Operators watch the work through the lid of a CO2 laser cutter. Besides a large window, the lid has two narrow openings, each needing a pane like this.

- Opening: 750 x 96 mm in 1.5 mm steel sheet; the pane lies against the inside.
- M4 screws along both long edges, 58 mm from the opening's centreline, at ±108 and ±324 mm from its middle.
- Room inside: 840 x 145 mm, centred on the opening.
- It must stop stray light of 10.6 µm wavelength and stay clear to the eye.
- The lid warms and cools by up to 30 °C and is sometimes dropped.
- Smoke deposits are wiped off.

Quantity: 600 a year.

Acrylic is clear to the eye but absorbs light at 10.6 µm, so a plain 4 mm sheet serves as both window and guard. It is laser-cut in one pass, holes included.

At 788 x 134 mm the pane laps the steel by 19 mm on every side. That leaves no direct gap for light, and puts the screw centres 9 mm inside the edge.

Acrylic grows about 58 µm per metre and degree more than steel. At the outer screws, 324 mm from the middle, 30 °C makes 0.56 mm. The holes are 5.5 mm for M4 screws, which leaves 0.75 mm each way, so the pane can move before a hole's edge is loaded and cracks.

The short ends need no screws, as the lap covers them. Corners are rounded to 3 mm.

The model, in FreeCAD:

```python
"""Narrow window."""

import FreeCAD as App
import Part
from FreeCAD import Vector

SLIT = (750, 96)
PANE_T, PANE_LAP, PANE_SCREW_OUT, PANE_PITCH = 4, 19, 10, 216
SIDES = (-1, 1)


def grid(w, h, centre=(0, 0)):
    """The corners of a hole pattern; two points if w or h is 0."""
    return sorted({(centre[0] + i * w / 2, centre[1] + j * h / 2) for i in SIDES for j in SIDES})


def row(count, pitch):
    return [(k - (count - 1) / 2) * pitch for k in range(count)]


def pane_screws(size, sides):
    long = [(x, s * (size[1] / 2 + PANE_SCREW_OUT)) for x in row(4, PANE_PITCH) for s in SIDES]
    return long + (grid(size[0] + 2 * PANE_SCREW_OUT, PANE_PITCH) if sides else [])


size = SLIT
sides = False

width, height = size[0] + 2 * PANE_LAP, size[1] + 2 * PANE_LAP
sheet = Part.makeBox(width, height, PANE_T, Vector(-width / 2, -height / 2, -PANE_T))
sheet = sheet.makeFillet(3, [e for e in sheet.Edges if e.BoundBox.ZLength > PANE_T / 2])
holes = [
    Part.makeCylinder(5.5 / 2, PANE_T + 2, Vector(x, y, -PANE_T - 1))  # the acrylic has room to grow
    for x, y in pane_screws(size, sides)
]

result = sheet.cut(holes)
Part.show(result)
```
